The last pinion of a micro servo drives the output wheel, and at stall, 0.137 N m there, its teeth carry 29.5 N. It turns on a hardened 0.985 mm pin, greased, at about 380 rpm. Heights count from the top of the gear below it on the same pin. The output wheel is 6 mm away, from 1.6 to 4.6 mm up, with 31 brass teeth of module 0.3, 25°, shifted in by 0.3. The pinion is itself driven by a brass wheel 1.2 mm thick with a 2 mm bore, which has to lie between 0.15 and 1.45. The housing closes at 6.7 and leaves 3.9 mm across in its upper part; end float should stay near 0.1 to 0.15 mm. One per servo makes 200,000 a year.

Nine teeth are what 6 mm centres leave beside 31. At 25° they need a shift of about 0.2 to escape undercut, and 0.3 matches the wheel. The root is then 2.13 mm across, with 0.56 mm of wall over the 1 mm bore.

Phosphor bronze does two jobs: strong teeth against brass, and a bearing on the steel pin without a separate bush. The blank is turned from bar, reamed and hobbed.

The driving wheel is pressed on a 2.03 mm spigot, 0.03 over its bore, and stops against the tooth ends. The spigot stands out 0.15 under the wheel as a small thrust face. Its wall is only 0.5 mm, so pressing over an empty bore would close that bore by 0.01 mm or more, and the pin has just 0.015 mm of play. A mandrel therefore holds the bore to size while the wheel goes on, and a ball is pushed through afterwards.

The teeth are 5.2 mm long, though the output wheel is only 3 wide. The extra length reaches to 0.1 below the housing's roof, so the gear can't climb the pin, and no spacer is needed.

The model, in FreeCAD:

```python
"""Top pinion. z = 0 is the underside of the driving wheel, 0.2 above the top of the gear below."""

import FreeCAD as App
import Part
from FreeCAD import Vector
from math import acos, cos, pi, radians, sin, tan

MODULE = 0.3
TEETH = 9
PRESSURE_ANGLE = 25
SHIFT = 0.3
BACKLASH = 0  # the pinion's own teeth stay full
TOPPING = 0.01
PIN_D = 1
PRESS = 0.03
GEAR_CHAMFER = 0.1
WHEEL_W = 1.2
SEAT = 2
PINION_W = 5.2
HUB_PROUD = 0.15


def edges_at(shape, z):
    """The edges that lie level at height z."""
    return [e for e in shape.Edges if abs(e.BoundBox.ZMin - z) + abs(e.BoundBox.ZMax - z) < 0.001]


def tip_d():
    return MODULE * (TEETH + 2 + 2 * SHIFT) - 2 * TOPPING


def root_d():
    return MODULE * (TEETH - 2.5 + 2 * SHIFT)


def tooth_outline(z):
    """Involute teeth, the first on +X; each flank is an arc through three points of the involute."""
    alpha, pitch_r = radians(PRESSURE_ANGLE), MODULE * TEETH / 2
    base_r, root_r, tip_r = pitch_r * cos(alpha), root_d() / 2, tip_d() / 2
    thickness = MODULE * (pi / 2 + 2 * SHIFT * tan(alpha)) - BACKLASH

    def polar(r, angle):
        return Vector(r * cos(angle), r * sin(angle), z)

    def flank(r, tooth, side):
        roll = acos(min(base_r / r, 1))
        angle = 2 * pi * tooth / TEETH + side * (thickness / (2 * pitch_r) + tan(alpha) - alpha - tan(roll) + roll)
        return polar(r, angle)

    edges = []
    for k in range(TEETH):
        for side in (-1, 1):
            edges.append(Part.Arc(*(flank(r, k, side) for r in (base_r, (base_r + tip_r) / 2, tip_r))).toShape())
            edges.append(Part.LineSegment(flank(root_r, k, side), flank(base_r, k, side)).toShape())
        tip_middle = polar(tip_r, 2 * pi * k / TEETH)
        root_middle = polar(root_r, 2 * pi * (k + 0.5) / TEETH)
        edges.append(Part.Arc(flank(tip_r, k, -1), tip_middle, flank(tip_r, k, 1)).toShape())
        edges.append(Part.Arc(flank(root_r, k, 1), root_middle, flank(root_r, k + 1, -1)).toShape())
    return Part.Face(Part.Wire(Part.sortEdges(edges)[0]))


height = HUB_PROUD + WHEEL_W + PINION_W

gear = Part.makeCylinder((SEAT + PRESS) / 2, height, Vector(0, 0, -HUB_PROUD))
gear = gear.makeChamfer(GEAR_CHAMFER, edges_at(gear, -HUB_PROUD))
gear = gear.fuse(tooth_outline(WHEEL_W).extrude(Vector(0, 0, PINION_W))).removeSplitter()
gear = gear.cut(Part.makeCylinder(PIN_D / 2, height + 2, Vector(0, 0, -HUB_PROUD - 1)))

result = gear
Part.show(result)
```
